A linear motor needs its upper magnet plate to carry the slide's guide rail as well. From the plate's centre, with y along the travel, the rail is 7 mm wide and 70 mm long on the top face. Its five M2 screws stand at 15 mm pitch and reach 2.5 mm below the rail. The guide blocks pass 1.5 mm above the plate. Underneath lie six magnets 18 × 6 × 4 mm and two end magnets 18 × 5 × 4 mm, poles alternating at about 7 mm pitch, pulled down with 20 N. The plate rests on spacers 19 × 4.5 mm at y = ±32.75, with M2 threads at x = ±5.75 and a 2 mm dowel at x = 0 standing 2.5 mm up. The slide's legs run at x = ±10.2 on both sides. The rail must lie parallel to the dowels without adjustment. Yearly need: 300.

Flux and rail screws together set the thickness. At 2.8 mm, I estimate 1.6 T in the steel beside the end magnets, still to be tested, and the rail screws end 0.3 mm short of the magnets' backs. The 20 N pull bends the plate only 0.01 mm over the 61 mm between spacers.

It is milled from S235 and nickel plated. A width of 19 mm leaves 0.7 mm to each of the slide's legs.

A shoulder 58 mm long and 1 mm high runs along one side of the rail's place. The rail is pushed against it before its screws are tightened, so no gauge is needed. The guide blocks clear it by 0.5 mm.

On the underside, 1 mm ribs space the magnets and a fence along one edge stops them. The ribs end 2.2 mm before the fence, so a 2 mm cutter can finish its face in one pass.

CAD program (build123d, mm):

```python
"""Upper yoke, drawn upside down: it is turned about y when fitted. Left and right below are as fitted, so left is +x here."""

import math
from build123d import *

CLEAR = {2: 2.4, 2.5: 2.9, 3: 3.4}  # ISO 273 medium
DOWEL_SLIP = 2.02
LEAD_IN = 0.2  # chamfer at the mouth of a dowel hole
BODY_W, BODY_L = 19, 70
YOKE_T = 2.8
MID_Y = BODY_L / 2
SPACER_T = 4.5
END_Y = (BODY_L - SPACER_T) / 2  # from the body's middle to a spacer's screws
YOKE_SCREW_X = 5.75
NOTCH_W, NOTCH_DEEP = 4.5, 1.9
SPACER_PLAY = 0.05  # to the shoulder on each yoke that keeps a spacer square
RAIL_STOP_L, RAIL_STOP_W, RAIL_STOP_H = 58, 2, 1  # datum shoulder along the rail's left side
POLES, POLE_PITCH = 8, 7
MAGNET_W = 6
END_MAGNET_W = 5  # an end pole has only one neighbour: it is narrower, to spare the yoke and keep the force even
MAGNET_PLAY = 0.2  # between the ribs
RIB_W, RIB_H, RIB_SHORT, RIB_LONG = POLE_PITCH - MAGNET_W - MAGNET_PLAY, 1, 6.5, 8  # ribs that space the magnets, and their reach toward the fence and away from it
FENCE_X = BODY_W / 2 - RIB_W  # the magnets slide in from the right and stop on a fence along the left edge
UPPER_FENCE = 1
TRACK_END, TRACK_EDGE = MID_Y - SPACER_T - SPACER_PLAY, 0.3  # the last rib is the spacer's shoulder, with a lead-in
RAIL_W = 7
RAIL_HOLES = 5
RAIL_PITCH = 15
SIDES = (-1, 1)
BELOW = (Align.CENTER, Align.CENTER, Align.MAX)
YOKE_SCREWS = [(sx * YOKE_SCREW_X, sy * END_Y) for sy in SIDES for sx in SIDES]
YOKE_DOWELS = [(0, sy * END_Y) for sy in SIDES]
RAIL_SCREWS = [(0, (k - (RAIL_HOLES - 1) / 2) * RAIL_PITCH) for k in range(RAIL_HOLES)]
MAGNETS_Y = [(k - (POLES - 1) / 2) * POLE_PITCH for k in range(1, POLES - 1)]
END_MAGNETS_Y = [s * (MAGNETS_Y[-1] + POLE_PITCH - (MAGNET_W - END_MAGNET_W) / 2) for s in SIDES]
MAGNET_SEATS = sorted((y, wide + MAGNET_PLAY) for places, wide in ((MAGNETS_Y, MAGNET_W), (END_MAGNETS_Y, END_MAGNET_W)) for y in places)


def rounded(corners):
    """A face through corners (x, y) or (x, y, radius)."""
    with BuildSketch(mode=Mode.PRIVATE) as face:
        with BuildLine():
            Polyline(*[c[:2] for c in corners], close=True)
        make_face()
        for corner in corners:
            if len(corner) > 2:
                fillet(face.vertices().sort_by_distance((*corner[:2], 0))[0], corner[2])
    return face.sketch


def mirrored(right):
    """A whole outline from its half on the + side of the first coordinate."""
    return [*right, *[(-c[0], *c[1:]) for c in reversed(right)]]


UPPER_YOKE_OUTLINE = mirrored([(BODY_W / 2, -MID_Y), (BODY_W / 2, MID_Y)])


def yoke(outline, fence):
    """A yoke plate with its outer face on z = 0 and its magnets' side up; fence is the side, in x, that the magnets stop on."""
    with BuildPart() as plate:
        with BuildSketch():
            add(rounded(outline))
        extrude(amount=YOKE_T)
        with BuildSketch(Plane.XY.offset(YOKE_T)):
            with Locations((fence * (RIB_SHORT - RIB_LONG) / 2, 0)):
                Rectangle(RIB_SHORT + RIB_LONG, 2 * TRACK_END)
            for y, wide in MAGNET_SEATS:
                with Locations((0, y)):
                    Rectangle(BODY_W, wide, mode=Mode.SUBTRACT)
            with Locations((fence * (FENCE_X + RIB_W / 2), 0)):
                Rectangle(RIB_W, 2 * TRACK_END)
        extrude(amount=RIB_H)
        across = plate.edges().group_by(Axis.Z)[-1].filter_by(Axis.X).group_by(Axis.Y)
        chamfer(across[0] + across[-1], TRACK_EDGE)
        with BuildSketch():  # notches that sink the spacer screws, open to the ends
            with Locations(*[(x, y + math.copysign(SPACER_T / 2, y)) for x, y in YOKE_SCREWS]):
                SlotCenterToCenter(SPACER_T, NOTCH_W, rotation=90)
        extrude(amount=NOTCH_DEEP, mode=Mode.SUBTRACT)
        with Locations(*YOKE_SCREWS):
            Hole(CLEAR[2] / 2)
        with Locations(*[(x, y, YOKE_T) for x, y in YOKE_DOWELS]):
            CounterSinkHole(DOWEL_SLIP / 2, DOWEL_SLIP / 2 + LEAD_IN, counter_sink_angle=90)
    return plate.part


with BuildPart() as plate:
    add(yoke(UPPER_YOKE_OUTLINE, UPPER_FENCE))
    with Locations(((RAIL_W + RAIL_STOP_W) / 2, 0)):
        Box(RAIL_STOP_W, RAIL_STOP_L, RAIL_STOP_H, align=BELOW)
    with Locations(*RAIL_SCREWS):  # M2, for the size 7 rail
        Hole(2 / 2)

result = plate.part
```
